Between our works and the customer's chamber, a cryopump stands upright on its closed inlet. We need the closure it stands on.

Datum is the seal face of the inlet flange, which looks down. The flange is 520 mm across with a 400 mm bore. An O-ring in its groove, between 430 and 446 mm diameter, stands 1.5 mm proud and needs a flat face to seal on. Four M8 threads run through the 20 mm flange on a 480 mm circle, at 0, 90, 180 and 270°. The pump's baffle begins 12 mm above the seal face.

The pump must stand flat on a floor or pallet. Someone may also evacuate it with the closure on, which puts 0.1 MPa on the underside. Without this part the pump weighs about 54 kg. It is removed by hand at the chamber. 300 a year.

This is a plain disc of 6061-T6, 520 mm across like the flange and 10 mm thick. It is laser cut, then drilled and countersunk. The O-ring has its groove in the flange, so the disc needs only a flat face.

With the pump evacuated, the disc is bent by about 1.24 x 0.1 MPa x 200² / 10² = 50 MPa, well below the alloy's yield strength. Its middle then rises by about 1.6 mm, and the baffle is 12 mm away.

Aluminium makes it 5.7 kg, which is easy to take off by hand. The same disc in steel would weigh 17 kg.

The four 9 mm holes are countersunk to 18 mm on the lower side. M8 flat-head screws sink flush there, so the pump stands on the disc and not on screw heads. The customer's own bolt holes are not repeated, because nothing passes through them in storage.

The part in CadQuery (millimetres):

```python
"""Inlet cover, drawn upside down: the face toward the flange's seal is on z = 0, and the countersunk lower side is on top."""

import cadquery as cq

CLEAR = {3: 3.4, 4: 4.5, 5: 5.5, 6: 6.6, 8: 9}
COUNTERSINK = {8: 18}
INLET_D = 520
INLET_PCD = 480
COVER_T = 10


result = (
    cq.Workplane("XY")
    .circle(INLET_D / 2)
    .extrude(COVER_T)
    .faces(">Z")
    .workplane(origin=(0, 0, COVER_T))
    .polarArray(INLET_PCD / 2, 0, 360, 4)
    .cskHole(CLEAR[8], COUNTERSINK[8], 90)
)
```
